Control electronics of an unsprung off-road vehicle hang on an upright sheet panel with a foot flange along its lower edge. Two of these parts brace each panel against rocking. Datum: the inside corner of panel and flange, at mid-width.

- Panel: steel, 3.04 mm thick, 776 mm wide, 362 mm high above the flange.
- Flange: reaches 112 mm forward; inner bend radius 3.5 mm.
- Flange bolts: M8, at x = ±368 mm, 22 and 92 mm forward, each into a rubber bobbin 40 mm across and 20 mm high under the flange. A socket must reach them.
- Electronics reach out to x = ±338 mm.
- Panel and electronics weigh 12 kg, centred about 180 mm up. Design jolt: 5 g fore and aft.
- Inside the bodywork, warm and dusty.
- Yearly need: 80.

The jolt is 12 × 5 × 9.81 = 590 N at 180 mm, or 106 Nm at the bend. Shared evenly along the bend, that would be only 106,000 / (776 × 3.04² / 6) = 89 MPa. But the bolts hold the flange only at its ends. Spreading at 45° from the front bolts, the load reaches some 20 + 92 = 112 mm of bend at each end, and the stress is 106,000 / (2 × 112 × 3.04² / 6) = 307 MPa. S235 yields at 235 MPa, so the bend alone would not survive. Even with the whole flange clamped, the panel would sway about 3 mm at that height, and work the bend and the wiring. So the task is strength as well as stiffness: the gussets, 23 mm from the bolts, carry the moment past the bend. The panel also rocks on its rubber bobbins. No gusset stops that, so the wiring needs slack.

A flat triangle, laser-cut from the same 3.04 mm S235 sheet as the panel, is welded into the corner. It runs 250 mm up the panel, past the centre of mass, and 105 mm along the flange, 7 mm short of its edge.

The corner is cut off by 8 mm to clear the 3.5 mm bend. The upper tip is 10 mm wide and the front one 10 mm high, because a sharp point would burn away in welding.

The space between electronics and bolts takes a plate on edge with no flange of its own.

The part in FreeCAD (millimetres):

```python
"""Panel gusset, drawn at x = 0 about its own mid-thickness; forward is -y and up is +z.

The two of a panel stand at x = 345 and x = -345 from the panel's mid-width.
"""

import FreeCAD as App
import Part
from FreeCAD import Vector

SKIN = 3.04


def plate(points, x, t):
    """A plate through corners (y, z), from x to x + t."""
    corners = [Vector(x, y, z) for y, z in points]
    return Part.Face(Part.makePolygon(corners + corners[:1])).extrude(Vector(t, 0, 0))


gusset = plate([(0, 8), (0, 250), (-10, 250), (-105, 10), (-105, 0), (-8, 0)], -SKIN / 2, SKIN)

result = gusset
Part.show(result)
```
